- Locates a 7.8 kg wafer box on a load port, without play.
- Datum: wafers' axis, y rearward, z up.
- Three domed pins, 12 across, tops at z 10, at (±115, -80) and (0, 120). Each needs a 90 degree groove pointing at the axis, apex z 11.5.
- The port's clamp enters a slot at the origin, 16 wide, 28 front to back, and grips behind it.
- Open round sensing places, face z 6: 21 across at (±70, 91), 16 at (±34.5, 125).
- Box floor: z 26.5 at y -141.5, rising 0.6 degrees rearward; the door frame's back stands at y -141.1 beside it.
- Two L rails under the floor, y -37 to 33, tapering 0.6 degrees rearward: stems x ±54 to ±57.5, toes 4 inward, 3 below the floor.
- Catches at x ±65: front face y 120, lower edge z 22.5, leaning 12 degrees.
- Nothing below z 0. 60,000 yearly; washed.

The plate is a 2.5 mm polycarbonate shell with its skin at z 18 and a wall round the edge up to the box floor. Grooves, clamp housing and sensing places are hollow bosses, so the section stays even and does not sink. Undrained, though, the three groove bosses and the U-shaped one round the clamp housing would be closed cups that hold wash water up to 18 mm deep when the box stands upright. Each therefore has a 5 mm drain hole through its floor, close to the wall; in a groove boss it lies at the inner end, over 40 mm from the pin. Surface tension can still hold the last few millimetres of water, which drying must remove.

Each groove has a flatter lead-in, 32 mm wide, that catches a pin off-centre. A 20 x 2.6 mm rib over each pin's place carries the load, about 26 N, straight up to the floor instead of bending the skin.

Play would shift every wafer. Two shoes therefore wedge on the tapered rails as the plate slides forward. Two tongues, 26 mm long and 25 mm wide, then snap in front of the catches with a 2 mm bite. Their noses lean 12 degrees like the catches, so the spring of the tongue pushes the plate against the door frame. Passing the catch strains a tongue by about 1.5 x 2.5 x 2 / 22.4² = 1.5 %.

CAD program (FreeCAD, mm):

```python
"""Bottom plate."""

import FreeCAD as App
import Part
from FreeCAD import Vector
from math import atan2, degrees, radians, tan

DATUM = -3  # feet of the port's pins; the box stands clear of this plane, on the pins alone
FACE = -166
PLAY, SNUG, DRAFT, FINE_DRAFT = 0.2, 0.04, 1, 0.6
WALL = 3.5
BACK = 171
WELL_DEPTH = 21
NECK = FACE + WELL_DEPTH + WALL  # where the body leaves the frame
ROOF_Z, FLOOR_Z = 309, 26.5  # outside, at the neck
SIDE_X, SIDE_FRONT, SIDE_REAR = 161, -37, 66  # the box's side wall, where it is stepped in
SIDE = [(174, NECK - 10), (171, -48), (SIDE_X, SIDE_FRONT), (SIDE_X - 1, SIDE_REAR), (143, 86), (130, 120), (111, BACK)]
RAIL_L = 70
RAIL_T = 3.5
RAIL_TOE = 4
RAIL_GAP = 3
FLOOR_RAIL_X = 54
PLATE_Z, PLATE_T, PAD_Z = 18, 2.5, 6
PORT_PINS = [(115, -80), (-115, -80), (0, 120)]  # SEMI E57; each groove is radial, and reaches in to 0.8 of its pin's place
GROOVES = [App.Placement(Vector(0.9 * x, 0.9 * y, 0), App.Rotation(Vector(0, 0, 1), degrees(atan2(y, x)))) for x, y in PORT_PINS]
OVAL_L, OVAL_W, LEAD_W, LEAD_H, APEX = 70, 40, 32, 2, DATUM + 14.5
HOLD = [(43.5, -42), (43.5, 52), (29, 52), (29, -22.5)]
HOLD_BAR, HOLD_BOSS, HOLD_SLOT = 22.5, 38, (16, 28)
WING = [(23, 146, 3), (23, 99, 3), (43, 75.5, 6), (85.5, 75.5, 15), (85.5, 106, 13), (46, 111, 10), (46, BACK - 6, 3)]
INFO_PADS = [(70, 91, 21), (34.5, 125, 16)]  # open info pads: x, y, diameter
DRAIN_D, DRAIN_IN = 5, 5.5  # drain holes, and how far in from a boss's edge their centres lie
CLIP_X, CLIP_W, CLIP_TIP, CLIP_ROOT = 65, 25, 116, 142
CLIP_BITE, CLIP_LEAN = 2, 12  # the clips' sloping noses wedge the plate against the frame


def slope(angle):
    return tan(radians(angle))


def roof(y):
    return ROOF_Z - (y - NECK) * slope(DRAFT)


def floor(y):
    return FLOOR_Z + (y - NECK) * slope(FINE_DRAFT)


def both_sides(half):
    return [*half, *((-x, *rest) for x, *rest in reversed(half))]


def pair(shape):
    return [shape, shape.mirror(Vector(0, 0, 0), Vector(1, 0, 0))]


def box(x0, x1, y0, y1, z0, z1):
    return Part.makeBox(x1 - x0, y1 - y0, z1 - z0, Vector(x0, y0, z0))


def outline(points, inset=0, z=0):
    """A polygon's wire at height z; a third number in a point rounds that corner."""
    area = sum(a[0] * b[1] - a[1] * b[0] for a, b in zip(points, [*points[1:], points[0]]))
    points = points[:: 1 if area > 0 else -1]  # anticlockwise
    up = Vector(0, 0, 1)
    corners = []
    for last, point, following in zip([points[-1], *points], points, [*points[1:], points[0]]):
        corner = Vector(point[0], point[1], z)
        before = (corner - Vector(last[0], last[1], z)).normalize()
        after = (Vector(following[0], following[1], z) - corner).normalize()
        inward = up.cross(before + after) * (1 / (1 + before.dot(after)))
        corner = corner + inward * inset
        if len(point) > 2:
            turn = 1 if before.cross(after).z > 0 else -1
            reach = turn * point[2] - inset  # the radius, negative in a hollow corner
            centre = corner + inward * reach
            corners.append([centre - up.cross(d).normalize() * reach for d in (before, before + after, after)])
        else:
            corners.append([corner])
    edges = []
    for corner, following in zip(corners, [*corners[1:], corners[0]]):
        if len(corner) > 1:
            edges.append(Part.Arc(*corner).toShape())
        edges.append(Part.makeLine(corner[-1], following[0]))
    return Part.Wire(edges)


def prism(points, start, end, taper, inset=0):
    """An outline, raised from z = start and narrowing toward end."""
    narrow = inset + abs(end - start) * slope(taper)
    return Part.makeLoft([outline(points, inset, start), outline(points, narrow, end)], True, True)


def beam(points, x0, x1):
    """A polygon of (y, z) points, extruded along x."""
    profile = Part.makePolygon([Vector(x0, y, z) for y, z in [*points, points[0]]])
    return Part.Face(profile).extrude(Vector(x1 - x0, 0, 0))


def rectangle(x0, x1, y0, y1):
    return [(x0, y0), (x1, y0), (x1, y1), (x0, y1)]


def between(margin=0):
    """All that lies between the box's underside and top, less a margin."""
    return beam([(-200, floor(-200) + margin), (200, floor(200) + margin), (200, roof(200) - margin), (-200, roof(-200) - margin)], -250, 250)


def rail(gap=RAIL_GAP, play=0, wedged=False):
    """A tapered L rail along z on the wall y = 0, its toe toward -x; with play, the channel that takes it, which may wedge on its stem."""
    back, tip, under, top, stem = RAIL_T + play, -RAIL_TOE - play, gap - play, gap + RAIL_T + play, SNUG if wedged else -play
    # the hollow corner starts all but sharp, and its radius grows with the taper
    return prism([(stem, -2.4), (back, -2.4), (back, top), (tip, top), (tip, under), (stem, under, 0.005)], 0, RAIL_L + play, FINE_DRAFT)


PLATE = both_sides([(SIDE[0][0] - 1.8, NECK + 0.4, 5), *((x - 1.5, min(y, BACK - 1), 8) for x, y in SIDE[1:])])
# a place whose z runs toward the back of the box
FLOOR_RAIL = App.Placement(Vector(FLOOR_RAIL_X, SIDE_FRONT, floor(SIDE_FRONT)), App.Rotation(Vector(1, 0, 0), -90))
PLATE_CATCH = CLIP_TIP + 4


def vee(wall=0):
    """A 90 degree groove (SEMI E57) with round ends and a flatter lead-in; with a wall, its back."""
    half = (OVAL_L - OVAL_W) / 2
    flank = [(0, -1), (LEAD_W / 2 + wall, -1), (LEAD_W / 2 + wall, wall * 0.8), (APEX - LEAD_H + wall / 2, LEAD_H + wall * 0.9), (0, APEX + wall * 1.4)]
    profile = Part.Face(Part.makePolygon([Vector(half, y, z) for y, z in [*flank, flank[0]]]))
    end = profile.revolve(Vector(half, 0, 0), Vector(0, 0, -1), 180)
    middle = beam(flank[1:] + [(-y, z) for y, z in flank[-2:0:-1]], -half, half)
    return middle.fuse(pair(end))


def oval(inset, z):
    half, r = (OVAL_L - OVAL_W) / 2, OVAL_W / 2 - inset
    return Part.Wire([
        Part.makeLine(Vector(-half, -r, z), Vector(half, -r, z)),
        Part.Arc(Vector(half, -r, z), Vector(half + r, 0, z), Vector(half, r, z)).toShape(),
        Part.makeLine(Vector(half, r, z), Vector(-half, r, z)),
        Part.Arc(Vector(-half, r, z), Vector(-half - r, 0, z), Vector(-half, -r, z)).toShape(),
    ])


def in_grooves(shape):
    return [shape.transformed(groove.toMatrix()) for groove in GROOVES]


def bosses(inset=0):
    """The bottom plate's three ovals, hold-down and wings; with an inset, the room inside them."""
    start = PLATE_Z + PLATE_T
    narrow = inset + (start - inset) * slope(DRAFT)
    return [
        *in_grooves(Part.makeLoft([oval(inset, start), oval(narrow, inset)], True, True)),
        Part.makeCone(HOLD_BOSS / 2 - narrow, HOLD_BOSS / 2 - inset, start - inset, Vector(0, 0, inset)),
        prism(both_sides([(*p, 3) for p in HOLD]), start, inset, DRAFT, inset),
        prism(both_sides(WING), start, PAD_Z + inset, DRAFT, inset),
    ]


top, rim = PLATE_Z + PLATE_T, FLOOR_Z + 4
plate = prism(PLATE, rim, PLATE_Z, DRAFT)
plate = plate.makeFillet(PLATE_T + 1, [e for e in plate.Edges if e.BoundBox.ZMax < PLATE_Z + 0.1])
plate = plate.fuse(bosses())
plate = plate.cut([prism(PLATE, rim, top, DRAFT, PLATE_T), *bosses(PLATE_T)])

hold_bar = prism(rectangle(-HOLD[2][0] - 1, HOLD[2][0] + 1, HOLD_BAR, HOLD_BAR + PLATE_T), PLATE_Z, 0, DRAFT)
groove_back = vee(PLATE_T).common(box(-OVAL_L, OVAL_L, -OVAL_W, OVAL_W, 1, top))
rib = prism(rectangle(4, 24, -1.3, 1.3), LEAD_H + 2, rim, DRAFT)  # carries the pin's load up to the box floor
plate = plate.fuse([hold_bar, *in_grooves(groove_back), *in_grooves(rib)])
plate = plate.cut(in_grooves(vee()))

depth = PAD_Z + PLATE_T
openings = [Part.makeBox(*HOLD_SLOT, depth, Vector(-HOLD_SLOT[0] / 2, -HOLD_SLOT[1] / 2, 0))]
for x, y, d in both_sides(INFO_PADS):
    openings.append(Part.makeCylinder(d / 2, depth, Vector(x, y, 0)))
# wash water drains at the inner end of each groove boss and at the front of the U round the clamp housing
openings += in_grooves(Part.makeCylinder(DRAIN_D / 2, depth, Vector(DRAIN_IN - OVAL_L / 2, 0, -1)))
openings.append(Part.makeCylinder(DRAIN_D / 2, depth, Vector(0, HOLD[0][1] + DRAIN_IN, -1)))
plate = plate.cut(openings)

# two snap tongues, each with a nose above and ridges below
x0, x1, y, nose = CLIP_X - CLIP_W / 2, CLIP_X + CLIP_W / 2, PLATE_CATCH + SNUG - CLIP_BITE * slope(CLIP_LEAN), top + 2 + CLIP_BITE
plate = plate.cut(pair(box(x0 - 1.5, x1 + 1.5, CLIP_TIP - 1.5, CLIP_ROOT, PLATE_Z, top).cut(box(x0, x1, CLIP_TIP, CLIP_ROOT, PLATE_Z, top))))
added = pair(beam([(CLIP_TIP, top), (y - 1, nose), (y, nose), (y + (nose - top) * slope(CLIP_LEAN), top)], CLIP_X - 4, CLIP_X + 4))
for ridge, z in (((x0, x1, CLIP_TIP, CLIP_TIP + 2), PAD_Z + 4), ((x0 - 3, x1 + 3, CLIP_ROOT + 1, CLIP_ROOT + 3.5), PAD_Z), ((x1 + 1, x1 + 3, CLIP_ROOT + 3, BACK - 6), PLATE_Z - 3)):
    added += pair(prism(rectangle(*ridge), PLATE_Z, z, DRAFT))

# a shoe that wedges on each rail, and a notch in the front wall in line with it
heel = FLOOR_RAIL_X - RAIL_TOE
shoe = prism(rectangle(heel - 3.4, FLOOR_RAIL_X + 1, SIDE_FRONT, SIDE_FRONT + RAIL_L), top, rim, DRAFT)
added += pair(shoe.cut(rail(play=PLAY, wedged=True).transformed(FLOOR_RAIL.toMatrix())))
plate = plate.fuse(added)
plate = plate.cut(pair(prism(rectangle(heel - 1, FLOOR_RAIL_X + RAIL_T + 1, FACE, NECK + 5), rim, top, DRAFT)))
plate = plate.cut(between(-SNUG))

result = plate.removeSplitter()
Part.show(result)
```
